- Holds a sheet hood, with a control box and coiled cord on it, beside a gear reducer. 6.5 kg hangs on it.
- Datum: top outer edge of an aluminium bracket on the reducer; x outward, z up. The bracket is 12 mm thick, 30 mm wide and 96 mm long, with bolts 36 mm to each side of its middle.
- Below the bracket, the reducer's flat side continues down at x = 0.
- The hood's back is aluminium, 4 mm thick. Its upper edge is at x = 112, z = 120.5; it leans 15°, so it comes nearer the reducer as it goes down, for 258 mm.
- People pull the hood's handle to slide the whole drive: 200 N along x, at z = 157.
- 300 a year; workshop dust and vibration.

Hood and bracket are both aluminium, so a rib of the same 5052-H32 can be welded to each. All its edges lie in one plane; I cut it by laser from 12 mm plate, thick enough for sound welds on both sides.

Its outer edge follows the hood's 15° lean and is welded to the back over 144 mm, which spreads the load along the thin sheet.

A square notch sets it on the bracket: 22 mm lies on the top, and the corner locates it against the edge. It stands midway between the bolts, clear of a spanner.

Below the notch a heel runs 68 mm down, past the bracket and against the reducer's side. An outward pull on the handle gives 200 N × 157 mm = 31 N m. The heel turns that into a push of about 460 N at its lower end. A push inward has only the weld on the bracket against it.

The part in build123d (millimetres):

```python
"""Hood rib. In side view, from the top of the hood's back. Its notch sets it on the bracket's edge, and its heel lies against the reducer."""

from build123d import *

MODULE = 3
PINION_TEETH = 19
GEAR_TEETH = 38
GEAR_CENTRES = MODULE * (PINION_TEETH + GEAR_TEETH) / 2
REDUCER_L = 126
REDUCER_UP = 56
HOOD_X = 175
HOOD_Z = 103
HOOD_LEAN = 15
BRACKET_T = 12
RIB_TOP, RIB_SEAT, RIB_TOE = -96, 22, 5  # one rib of the same plate, welded to the bracket and to the middle of the hood's back
RIB_LOW, RIB_HEEL = -240, 56  # it runs on down between hood and reducer

low, high = [Vector(0, y).rotate(Axis.Z, -HOOD_LEAN) for y in (RIB_LOW, RIB_TOP)]
notch = Vector(REDUCER_L / 2 - HOOD_X, REDUCER_UP + BRACKET_T - GEAR_CENTRES - HOOD_Z)
foot = [notch + corner for corner in ((-RIB_SEAT, RIB_TOE), (-RIB_SEAT, 0), (0, 0), (0, -BRACKET_T - RIB_HEEL))]
with BuildPart() as rib:
    with BuildSketch():
        Polygon(*foot, low, high, align=None)
    extrude(amount=BRACKET_T / 2, both=True)

result = rib.part
```
